Buyers of a small robot car mount their controller and battery on this plate, above the wheels. Datum: plate centre, x along the axle.

- It rests on four posts with M3 threads at (±17, ±27) and is screwed down from above.
- It carries 0.3 kg.
- A 70 x 50 mm board must find room, with a choice of places for M3 spacers.
- A battery strap 20 mm wide passes down one side and up the other.
- Leads come up from motor tags near the centre, at about (±6, ±3.5), two per motor.
- The tyres' tops, from x = ±26.1 to ±45.1, lie 3.5 mm below the underside, so nothing may hang down over them.
- Outline within a 110 mm circle, no sharp edges.
- At most 45 g.
- 3,000 a year.

Since the wheels stay below, the plate can be a full disc. At 100 mm it covers the board's 86 mm diagonal.

It is laser cut from 2 mm aluminium 5052-H32 and tumbled to take off the burrs. Bending between the posts is 2.9 x 54 / 4 = 39 N mm, under 1 MPa averaged across the plate, so load doesn't set the thickness. Mass does limit it: the plate weighs 39 g, and 3 mm sheet would bring 58 g.

Two slots, 25 x 3.2 mm at x = ±29, have 21.8 mm of straight length for the strap. They open over the tyres, so it must be pulled flat. Twenty-eight 3.2 mm holes and four 6 mm slots give the M3 places, which a board's own holes must match. Leads pass through two 8 x 5 mm openings at y = ±12.5, which begin at the edge of a centred strap. The 7.5 mm centre hole lies under the strap, and takes leads only when none is fitted. The post holes are 3.4 mm, which leaves some play for lining up four screws.

The model, in build123d:

```python
"""Top deck."""

from build123d import *

deck_d = 100
deck_t = 2
m3_hole = 3.2
standoff_hole = 3.4
centre_hole = 7.5
standoff_at = (17, 27)  # each place stands for its mirror images too
spare_holes = [(8.5, 7), (14.5, 18.5), (8.5, 27), (26.5, 27), (37, 27), (17, 37), (26.5, 37)]
port_y, port_size, port_r = 12.5, (8, 5), 0.8  # openings for the buyer's leads
strap_slot_x, strap_slot_l = 29, 25
top_slot_at = (11.5, 43)
short_slot_l = 6


def mirrored(x, y):
    """A place and its mirror images about both centre lines."""
    return sorted({(i * x, j * y) for i in (-1, 1) for j in (-1, 1)})


def deck_pattern():
    """The disc with all its openings but the slots."""
    with BuildSketch() as disc:
        Circle(deck_d / 2)
        Circle(centre_hole / 2, mode=Mode.SUBTRACT)
        with Locations(*mirrored(0, port_y)):
            RectangleRounded(*port_size, port_r, mode=Mode.SUBTRACT)
        with Locations(*mirrored(*standoff_at)):
            Circle(standoff_hole / 2, mode=Mode.SUBTRACT)
        for place in spare_holes:
            with Locations(*mirrored(*place)):
                Circle(m3_hole / 2, mode=Mode.SUBTRACT)
    return disc.sketch


with BuildPart() as deck:
    with BuildSketch():
        add(deck_pattern())
        with Locations(*mirrored(strap_slot_x, 0)):
            SlotOverall(strap_slot_l, m3_hole, rotation=90, mode=Mode.SUBTRACT)
        with Locations(*mirrored(*top_slot_at)):
            SlotOverall(short_slot_l, m3_hole, mode=Mode.SUBTRACT)
    extrude(amount=deck_t)

result = deck.part
```
